- Axle of a drone's outrunner motor; it holds the rotating bell, with its propeller, in the fixed base.
- Datum: underside of the motor base, z = 0, upward positive.
- Two ball bearings, bore 4 mm, at z = 0 to 4 and 29 to 33. Their inner rings slide on.
- Below the lower bearing: a 0.5 mm shim, then a 0.6 mm E-clip DIN 6799 size 3.2, slid on from the side.
- The bell's hub has a 3.98 mm bore from z = 39.5 to 47.5 and an M3 grub screw at z = 45 with a 2.3 mm tip.
- The propeller, bore 4.1 mm, sits at z = 47.5 to 52.5 under a closed washer.
- A 9 mm hole in the 4 mm plate below gives room.
- Load: 22 N upward, at up to 5,800 rpm. Drive torque goes from bell to propeller directly.
- Rain reaches it. 360 a year.

Two bearings, a press fit and a clip all sit on one 4 mm diameter, so roundness and a hard surface matter more than strength. I take 420 stainless, which resists rain and hardens to about 50 HRC. The groove and flat are cut soft; then the shaft is hardened and ground centreless.

It runs from z = -3 to 52, 55 mm in all. The top stops 0.5 mm short of the washer, so the washer clamps the propeller and not the shaft.

The clip groove is 3.2 mm in diameter and 0.7 mm wide, its upper edge at z = -0.4. Thrust pulls 22 N through 8 mm² there, under 3 MPa. The grub screw's flat is 0.4 mm deep, which makes it 2.4 mm wide, just enough for the tip. Chamfers of 0.3 mm lead the ends into bearings and bell.

CAD program (build123d, mm):

```python
"""Rotor shaft."""

from build123d import *

LEAD_IN = 0.3
STEM_TOP = 33
SHAFT_D = 4
BEARING_W = 4
BEARING_Z = (0, STEM_TOP - BEARING_W)
RING_Z = 16
RING_H = 20
BELL_Z = RING_Z + RING_H
GRUB_Z = 9
SHAFT_FROM, SHAFT_TO, FLAT_DEPTH, FLAT_L = -3, 52, 0.4, 4
SHIM_T, CLIP_T, GROOVE_D, GROOVE_W = 0.5, 0.6, 3.2, 0.7  # E-clip DIN 6799 3.2
CLIP_Z = BEARING_Z[0] - SHIM_T - CLIP_T
UP = (Align.CENTER, Align.CENTER, Align.MIN)


def ring(outside, bore, length):
    with BuildPart() as part:
        Cylinder(outside / 2, length, align=UP)
        Hole(bore / 2)
    return part.part


with BuildPart() as shaft:
    with Locations((0, 0, SHAFT_FROM)):
        Cylinder(SHAFT_D / 2, SHAFT_TO - SHAFT_FROM, align=UP)
    chamfer(shaft.edges().filter_by(GeomType.CIRCLE), LEAD_IN)
    with Locations((0, 0, CLIP_Z)):
        add(ring(2 * SHAFT_D, GROOVE_D, GROOVE_W), mode=Mode.SUBTRACT)
    with Locations((SHAFT_D / 2, 0, BELL_Z + GRUB_Z)):  # the grub screw's flat
        Box(2 * FLAT_DEPTH, SHAFT_D, FLAT_L, mode=Mode.SUBTRACT)

result = shaft.part
```
